Please design the pin that a child pulls to change the chassis angle of a toy vehicle.

It passes through two plastic lugs and a link between them. Measured from the vehicle's centre plane, each lug runs from 2.1 to 5.3 mm, one on either side; the link fills the middle and is 3.8 mm thick. The lugs have hexagonal sockets 3.05 mm across flats, with small crush ribs that reach in to 1.4 mm from the axis. The link's hexagonal hole is 3.2 mm across flats. On one side there is free space out to 27 mm; on the other nothing may stick out of the lug.

The link loads the pin's middle with about 40 N. The pin must come free by hand, shouldn't get lost when the link is released, and has to be free of lead. Quantity: 120,000 a year.

The sockets call for a 3 mm hexagon, which is sold as bright drawn bar. So the pin is a sawn length of lead-free mild steel, chamfered and nickel-plated, with no head to form.

It is 22 mm long. Its inner end stops 4.7 mm past the centre plane, 0.6 mm inside the far lug's face, and the other end stands 12 mm out of the near lug for fingers to grip. Drawn 7 mm, the inner end is at 2.3 mm: the link is free, and 3 mm of pin is still in the near lug.

The 0.5 mm chamfer brings the end's corners to 1.23 mm from the axis, inside the crush ribs at 1.4 mm, so the pin finds its way in before it has to be pushed.

With 40 N between the middles of the lugs, 7.4 mm apart, bending is 74 N mm, or 26 MPa. Strength isn't the limit here.

The part in CadQuery (millimetres):

```python
"""Lock pin."""

import math
import cadquery as cq

SHAFT_AF = 3.0
SHAFT_CHAMFER = 0.5
LOCK_LENGTH = 22.0


def hex_rod(length):
    """A length of drawn hexagon, chamfered at both ends."""
    corner, end = SHAFT_AF / math.sqrt(3), length / 2
    envelope = (
        cq.Workplane("XZ")
        .polyline([
            (0, -end),
            (corner - SHAFT_CHAMFER, -end),
            (corner + 1, 1 + SHAFT_CHAMFER - end),
            (corner + 1, end - 1 - SHAFT_CHAMFER),
            (corner - SHAFT_CHAMFER, end),
            (0, end),
        ])
        .close()
        .revolve(360, (0, 0, 0), (0, 1, 0))
    )
    return cq.Workplane("XY").polygon(6, 2 * corner).extrude(end, both=True).intersect(envelope)


def make_lock_pin():
    """It lies in a frame's two lugs and one hole of its angle link. Drawn by its long end, or pushed with the kit's screwdriver, it frees the link and stays in one lug. Drawn along z about its own middle, which in place lies 6.3 mm from the vehicle's centre plane, on the near lug's side."""
    return hex_rod(LOCK_LENGTH)


result = make_lock_pin()
```
